Three of these hold the roof of a small inspection drone above its base plate.
- The plates' facing surfaces are 25 mm apart. Both have 2.2 mm holes.
- An M2×5 screw comes through each plate. The lower plate is 1.6 mm thick, the upper 0.8 mm.
- The front two stand 12.6 mm either side of the centre line, and a camera barrel of 7.2 mm radius tilts between them. Keep each post within 5 mm diameter.
- A thumb on the roof presses with 10 N.
- Every tenth of a gram counts.
- Dry indoor air.
- 900 a year.

The screws reach 3.4 mm into one end and 4.2 mm into the other. Both ends get 5 mm of M2 thread, so the post has no right way up.

A diameter of 3.5 mm leaves 0.75 mm of wall outside the thread and 3.65 mm of air to the camera barrel. Even if one post took the whole 10 N, the threaded section of 6.5 mm² would see 1.5 MPa. The thread sets the diameter, not the load.

Aluminium 6061-T6 bar is light and taps well. It is sawn, faced to 25 mm, then drilled and tapped from each end. The 1.6 mm core hole runs right through, which takes a fifth of the metal out of the middle too. The outer edges have 0.15 mm chamfers.

CAD program (OpenSCAD, mm):

```openscad
// Post.

$fn = 96;

POST_D = 3.5;
POST_L = 25;
POST_THREAD = 5;
POST_BORE = 1.6;  // the core hole runs right through
CHAMFER = 0.15;
eps = 0.01;

module body() {
    r = POST_D / 2;
    rotate_extrude()
        polygon([
            [0, 0],
            [r - CHAMFER, 0],
            [r, CHAMFER],
            [r, POST_L - CHAMFER],
            [r - CHAMFER, POST_L],
            [0, POST_L]
        ]);
}

difference() {
    body();
    for (z = [-eps, POST_L - POST_THREAD])
        translate([0, 0, z])
            cylinder(r = 1, h = POST_THREAD + eps);  // M2
    translate([0, 0, -eps])
        cylinder(d = POST_BORE, h = POST_L + 2 * eps);
}
```
